Design a disposable open trough, 500,000 a year, that holds 120 mL of reagent at a 7 degree tilt in any direction and leaves under 3 mL to 96 tips, which stand 12 x 8 at 9 mm pitch, centred on the footprint, and stop 0.5 mm above the floor. Measured from its resting plane, it needs a 127.76 x 85.48 mm flange, 2.41 mm high with R3.18 corners and a flat ledge of 1.27 mm or more, and above that a body 122.5 to 124.5 by 80.5 to 82.3 mm for gripper jaws that squeeze with 15 N; the central 111 x 75 mm must clear the plane by 1 mm, and the top may reach 35 mm. It must stack on its own kind, show which way round it stands, weigh 45 g at most, and survive ethanol, bleach and an empty autoclave cycle at 121 °C.

The tips need a narrow basin and the jaws a wide body, so I use two walls joined by a deck, with 24 ribs between them to share the squeeze. The space between stays hollow, which keeps the mass near 39 g.

Polypropylene stands the autoclave and the liquids. At this volume it is injection moulded in one straight pull, with 0.5 degree of draft and walls of 1.2 to 1.3 mm.

Under each tip is a pyramid dimple, 2 mm deep with 30 degree faces. About 0.4 mL lies below the tips, against 3.8 mL on a flat floor. The floor's underside follows the dimples and clears the plane by 3.1 mm.

The charge stands 21.4 mm high and a 7 degree tilt adds 7.9 mm at the corners, so a 31.4 mm rim holds it.

A 1.4 mm recess under the flange takes the next deck, centred by eight lugs with 0.25 mm of play. One chamfered body corner shows the orientation and leaves the flange whole.

The part in build123d (millimetres):

```python
"""Reservoir."""

from math import radians, tan
from build123d import *

length, width, height = 127.76, 85.48, 31.4
flange_height, flange_radius, flange_edge = 2.41, 3.18, 0.2
recess_depth, flange_wall = 1.4, 1.4  # takes the deck of the next reservoir in a stack
lug_width, lug_play = 0.8, 0.25  # eight lugs in the recess centre that deck
side_lug_pitch, end_lug_pitch = 90, 54
lead_in = 0.5  # at the mouths of basin and recess
draft_angle, root_radius = 0.5, 0.3
wall, deck = 1.2, 1.2
body_length, body_width, body_radius, deck_edge = 124, 82, 1.9, 0.3  # SBS top, at the flange
key_chamfer = 5.8  # shows which way round the reservoir stands
band_height, band_step = 19.4, 0.1
basin_length, basin_width = 107.4, 71.4  # inside, at the rim
wet_radius = 0.6  # in every inside corner that the reagent touches
gate_x, gate_y, gate_seat_d, gate_seat_depth = 58, 37.5, 3, 0.2  # the gate's mark, sunk in a dry corner of the deck
columns, rows, pitch = 12, 8, 9
dimple_low, dimple_depth, dimple_slope = 4.5, 2, 30  # each ends in a small flat, from which the tips' height is set
floor = 1.4  # measured upright; the underside follows the dimples
side_ribs, side_rib_pitch = 5, 2 * pitch
end_ribs, end_rib_pitch = 7, pitch
rib_foot = 0.7  # thickness at the lower edge, from which the draft widens it
tail_width, tail_depth = 0.6, 0.5  # the side ribs run on down the outer wall as stacking rests
lean = tan(radians(draft_angle))
skirt = wall + band_step  # the outer wall below the band
ridge = dimple_low + dimple_depth
underside = ridge - floor  # foot of the basin wall and of the ribs


def drafted(plan, start, end, angle=draft_angle):
    """Prisms on a plan at height start, whose sides lean in by angle toward height end."""
    neutral = Plane(origin=(0, 0, start), z_dir=(0, 0, end - start))
    prisms = [Solid.extrude(Pos(Z=start) * face, (0, 0, end - start)) for face in plan.faces()]
    return [prism.draft(prism.faces().sort_by(Axis.Z)[1:-1], neutral, angle) for prism in prisms]


def body_plan(z, inset=0):
    """The outer wall's outline at height z, set in by inset."""
    with BuildSketch() as plan:
        Rectangle(body_length, body_width)
        chamfer(plan.vertices().group_by(Axis.X)[0].sort_by(Axis.Y)[0], key_chamfer)
        fillet(plan.vertices(), body_radius)
        offset(amount=-inset - (z - flange_height) * lean)
    return plan.sketch


def stacking_recess():
    """The room inside the flange, less the lugs, with a lead-in that runs on up their feet."""
    size_x, size_y = length - 2 * flange_wall, width - 2 * flange_wall
    seat = body_plan(height, band_step - lug_play).bounding_box().size
    with BuildPart() as recess:
        with BuildSketch():
            RectangleRounded(size_x, size_y, flange_radius - flange_wall)
        extrude(amount=recess_depth, taper=draft_angle)
        fillet(recess.edges().group_by(Axis.Z)[-1], root_radius)
        with BuildSketch(mode=Mode.PRIVATE) as lugs:
            with GridLocations(side_lug_pitch, size_y, 2, 2):
                Rectangle(lug_width, size_y - seat.Y)
            with GridLocations(size_x, end_lug_pitch, 2, 2):
                Rectangle(size_x - seat.X, lug_width)
        add(drafted(lugs.sketch, recess_depth, 0), mode=Mode.SUBTRACT)
        with BuildSketch():
            RectangleRounded(size_x + 2 * lead_in, size_y + 2 * lead_in, flange_radius - flange_wall + lead_in)
        extrude(amount=recess_depth, taper=45)
    return recess.part


def pocket_cores():
    """The 24 pockets that the ribs leave between outer wall and basin wall: open below, closed by the deck."""
    grow = wall - (height - underside) * lean
    with BuildSketch() as plan:
        add(body_plan(underside, skirt))
        RectangleRounded(basin_length + 2 * grow, basin_width + 2 * grow, wet_radius + wall, mode=Mode.SUBTRACT)
        with GridLocations(side_rib_pitch, 0, side_ribs, 1):
            Rectangle(rib_foot, width, mode=Mode.SUBTRACT)
        with GridLocations(0, end_rib_pitch, 1, end_ribs):
            Rectangle(length, rib_foot, mode=Mode.SUBTRACT)
    cores = drafted(plan.sketch, underside, height - deck)
    return [core.fillet(root_radius, core.edges() - core.edges().group_by(Axis.Z)[0]) for core in cores]


def funnel(size_x, size_y, low):
    """An inverted pyramid with its flat at height low, size_x by size_y at the ridges, and carried on as far above them."""
    flare = 2 * dimple_depth / tan(radians(dimple_slope))
    with BuildSketch() as mouth:
        Rectangle(size_x + flare, size_y + flare)
    return drafted(mouth.sketch, low + 2 * dimple_depth, low, 90 - dimple_slope)


def dimple_field(low, radius=0):
    """The dimples, with their flats at height low and their valleys rounded, under a block that reaches the deck."""
    top = low + 2 * dimple_depth
    with BuildPart() as dimple:
        add(funnel(pitch, pitch, low))
        if radius:
            fillet(dimple.edges() - dimple.edges().group_by(Axis.Z)[-1], radius)
        with BuildSketch():
            Rectangle(pitch, pitch)
        extrude(amount=top, mode=Mode.INTERSECT)
    with BuildPart() as field:
        with BuildSketch(Plane.XY.offset(top)):
            Rectangle(columns * pitch, rows * pitch)
        extrude(amount=height - top)
        with GridLocations(pitch, pitch, columns, rows):
            add(dimple.part)
    return field.part


def basin_room():
    """The room that the reagent fills: a trough whose walls blend into the outer dimples' slopes, less the ridges."""
    with BuildSketch() as mouth:
        Rectangle(basin_length, basin_width)
    with BuildPart() as room:
        add(funnel(columns * pitch, rows * pitch, dimple_low))
        add(drafted(mouth.sketch, height, ridge))
        add(drafted(mouth.sketch, height, 0), mode=Mode.INTERSECT)
        fillet(room.edges() - room.edges().group_by(Axis.Z)[-1], wet_radius)
        add(dimple_field(dimple_low, wet_radius), mode=Mode.INTERSECT)
    return room.part


with BuildPart() as reservoir:
    # Flange
    with BuildSketch():
        RectangleRounded(length, width, flange_radius)
    extrude(amount=flange_height, taper=draft_angle)
    fillet(reservoir.edges().group_by(Axis.Z)[-1], flange_edge)

    # Body, below and above the band's edge
    add(drafted(body_plan(flange_height), flange_height, band_height))
    ledge = reservoir.faces().filter_by(Plane.XY).sort_by(Axis.Z)[1]
    fillet(ledge.inner_wires()[0].edges(), flange_edge)
    add(drafted(body_plan(band_height, band_step), band_height, height))
    fillet(reservoir.edges().group_by(Axis.Z)[-1], deck_edge)

    # From below: the recess, the hollow under the basin with the rib tails, and the pockets
    add(stacking_recess(), mode=Mode.SUBTRACT)
    with BuildSketch(mode=Mode.PRIVATE) as hollow:
        add(body_plan(recess_depth, skirt))
        with GridLocations(side_rib_pitch, body_width - 2 * skirt, side_ribs, 2):
            Rectangle(tail_width, 2 * tail_depth, mode=Mode.SUBTRACT)
    add(drafted(hollow.sketch, recess_depth, underside), mode=Mode.SUBTRACT)
    add(pocket_cores(), mode=Mode.SUBTRACT)

    # Dimpled floor and basin
    add(dimple_field(dimple_low - floor))
    add(basin_room(), mode=Mode.SUBTRACT)
    fillet(reservoir.faces().sort_by(Axis.Z)[-1].inner_wires()[0].edges(), lead_in)

    # Gate seat
    with BuildSketch(Plane.XY.offset(height)), Locations((gate_x, gate_y)):
        Circle(gate_seat_d / 2)
    extrude(amount=-gate_seat_depth, taper=45, mode=Mode.SUBTRACT)

result = reservoir.part
```
